The head of a serving robot is a drum of thin plastic with a removable lid, and the lid needs something to be screwed to. The drum's wall is a rolled 3 mm ABS strip, 338 mm inside, whose top edge the lid rests on. The lid is 2.5 mm thick there and has eight 3.4 mm holes, evenly spaced on a 324 mm circle, one at the front. Two upright webs inside the drum, 85 mm either side of the middle, end 6 mm below the wall's top. Visitors may lean on the lid's edge with 100 N, and staff take it off now and then. Five a year, for indoor use.

A flat ring inside the top of the wall gives the screws their hold and keeps the rolled strip round. It is laser cut from 6 mm ABS, the same plastic as the wall, so it can be solvent-welded.

Its 338 mm outside fits the wall, and its top lies flush with the wall's edge, so the lid rests on both. At 6 mm thick it also sits on the two webs, which carry a lean on the lid downward.

The ring is 14 mm wide, which puts the 324 mm screw circle in the middle of the band, with almost 6 mm of plastic on each side of a hole. The eight 2.3 mm pilots suit 2.9 mm tapping screws, whose grip is then about twice their diameter. They are too fine for the shop's laser and are drilled in a jig.

The part in FreeCAD (millimetres):

```python
"""Drum ring."""

import FreeCAD as App
import Part
from FreeCAD import Vector
from math import cos, radians, sin

PILOT = {2.2: 1.7, 2.9: 2.3}  # for tapping screws
DRUM_D = 344
DRUM_T = 3
DRUM_RING_W = 14
DRUM_RING_T = 6
PETALS = 8
PETAL_PCD = DRUM_D - 2 * DRUM_T - DRUM_RING_W


def polar(d, count, start=0):
    return [(d / 2 * cos(a), d / 2 * sin(a)) for a in (radians(start + 360 * k / count) for k in range(count))]


def cylinders(d, h, places):
    return [Part.makeCylinder(d / 2, h, Vector(x, y, 0)) for x, y in places]


ring = Part.makeCylinder(DRUM_D / 2 - DRUM_T, DRUM_RING_T)
ring = ring.cut(Part.makeCylinder(DRUM_D / 2 - DRUM_T - DRUM_RING_W, DRUM_RING_T))
ring = ring.cut(cylinders(PILOT[2.9], DRUM_RING_T, polar(PETAL_PCD, PETALS, -90)))

result = ring
Part.show(result)
```
